Design the closure for the lower end of an air gripper's cylinder, 20,000 a year, for filtered air at up to 0.7 MPa. It slides into a 21.025 mm bore and rests on a 1 mm retaining ring; take the ring's inner face as the datum. The ring's groove and the ramp that leads out of it take the first 0.75 mm of the bore; from there it is straight up to 4.1 mm and then narrows at 30 degrees to the axis, to 20.6 mm. An 18.5 x 1.5 mm O-ring seals the joint. The piston's 10 mm boss lands on the closure's inner face with 155 N, 120 times a minute, and that face must be 4.8 mm from the datum, because it ends the closing stroke.

Air pushes the cap onto its ring with 0.7 x 347 = 243 N, and the piston pushes the same way, so the ring alone can hold it and no thread is needed. The cap is a solid disc, turned from 6061-T6 bar and clear anodised.

Its diameter of 20.92 mm slides freely in the bore with 0.1 mm of play. The groove's root is 18.6 mm, which leaves the 1.5 mm cord (21.025 - 18.6)/2 = 1.21 mm and squeezes it by 19 percent. A groove 2 mm wide gives the squeezed cord somewhere to go. It lies 1.2 mm from the outer face, so a full land backs the ring against pressure, and the groove starts 0.45 mm past the ramp, where the bore is straight.

The last 0.8 mm of the inner end is coned at 30 degrees. This leads the cap in and clears the narrowing bore, while the face reaches its 4.8 mm.

The part in FreeCAD (millimetres):

```python
"""Cap."""

import math
import FreeCAD as App
import Part
from FreeCAD import Vector

LEAD_ANGLE = 30  # lead-in cones that a seal passes
LEAD = math.tan(math.radians(LEAD_ANGLE))
CAP_D, CAP_T, CAP_LAND, CAP_GROOVE_D, CAP_EDGE = 20.92, 4.8, 1.2, 18.6, 0.3
CAP_NOSE, CAP_GROOVE_W = 0.8, 2


def cap_outline():
    """Radius and height along the cap, without its groove, from the outer face in."""
    rim = CAP_D / 2
    return [(rim - CAP_EDGE, 0), (rim, CAP_EDGE), (rim, CAP_T - CAP_NOSE), (rim - CAP_NOSE * LEAD, CAP_T)]


points = [Vector(r, 0, z) for r, z in [(0, 0), *cap_outline(), (0, CAP_T)]]
profile = Part.Face(Part.makePolygon(points + points[:1]))
cap = profile.revolve(Vector(0, 0, 0), Vector(0, 0, 1), 360)

groove_base = Vector(0, 0, CAP_LAND)
groove = Part.makeCylinder(CAP_D, CAP_GROOVE_W, groove_base).cut(
    Part.makeCylinder(CAP_GROOVE_D / 2, CAP_GROOVE_W, groove_base)
)

result = cap.cut(groove)
Part.show(result)
```
